Rain runs over the top of our mower's chassis and must not get under the control console, where cables enter the hull. Please design the seal between them, for 5,000 machines a year.

The console's foot is a wall 3 mm thick. Screw ears hold it 1.1 mm above the flat chassis, and there the seal goes. The room is 4.1 mm wide, from 3.4 mm inside the wall's outer line to 0.7 mm outside it.

That line has these corners, forward and sideways from a point over the rear axle, with their radii: 165, 0 (R150); 160, ±50 (R60); 141, ±87 (R20); 8, ±87 (R18); -8, ±47 (R8); -102, ±47 (R8). The cutting deck's weight may open the joint by an estimated 0.12 mm. The console comes off for repairs, so the screws shouldn't have to fight the seal.

A long plastic joint is never quite flat, and few screws hold it down. Solid rubber would push the wall up between them, so I take soft closed-cell foam, which seals at low force and doesn't soak up water.

It is 1.6 mm thick and squeezed to 1.1, by just under a third. That leaves 0.5 mm to follow unevenness, and still 0.38 mm when the deck's weight opens the joint by 0.12.

The band is 3.4 mm wide and follows the foot's line from 3.2 mm inside to 0.2 mm outside. So it covers the 3 mm wall with 0.2 mm to spare on each edge, and has room to spread.

A steel-rule die cuts it from sheet as one closed ring. Laid strip would be cheaper in material, but has a butt joint where water gets in.

The flat chassis can't keep this limp ring in line, and a slip of more than 0.2 mm starts to uncover the wall. So I take sheet with one self-adhesive face, and the ring is stuck to the console's foot before the console goes on. As 0.2 mm is too fine to hit by eye, this is done in a tray with a groove for the ring and pockets for the console's screw ears. The other face stays dry, so the console still lifts off for repairs.

The part in OpenSCAD (millimetres):

```openscad
// Console gasket.

$fn = 360;

WALL = 3.0;
FLAT_GASKET = 1.6;
CONSOLE_BASE = [[165, 0, 150], [160, 50, 60], [141, 87, 20], [8, 87, 18], [-8, 47, 8], [-102, 47, 8]];  // x, y, radius

function unit(v) = v / norm(v);
function xy(p) = [p[0], p[1]];

// A whole outline from its left half, which is given from the front back.
function both(half) = [
    each half,
    for (k = [len(half) - 1 : -1 : 0]) let (p = half[k]) if (p[1] != 0) [p[0], -p[1], p[2]]
];

// A closed outline, counterclockwise through corners [x, y, radius], moved outward by grow.
function outline(points, grow = 0) = [
    for (k = [0 : len(points) - 1])
        let (
            n = len(points),
            spot = xy(points[k]),
            come = unit(spot - xy(points[(k + n - 1) % n])),
            go = unit(xy(points[(k + 1) % n]) - spot),
            turn = atan2(cross(come, go), come * go),
            radius = sign(turn) * points[k][2],  // negative in a hollow corner
            reach = radius * tan(turn / 2),
            centre = spot - come * reach + radius * [-come[1], come[0]],
            heading = atan2(come[1], come[0]),
            steps = ceil($fn * abs(turn) / 360)
        )
        for (i = [0 : steps])
            let (a = heading + turn * i / steps)
            centre + (radius + grow) * [sin(a), -cos(a)]
];

// A flat ring that follows an outline.
module band(points, inner, outer, z0, z1) {
    translate([0, 0, z0])
        linear_extrude(z1 - z0)
            difference() {
                polygon(outline(points, outer));
                polygon(outline(points, inner));
            }
}

// its upper face is self-adhesive, and sticks to the console's foot
band(both(CONSOLE_BASE), -WALL - 0.2, 0.2, 0, FLAT_GASKET);
```
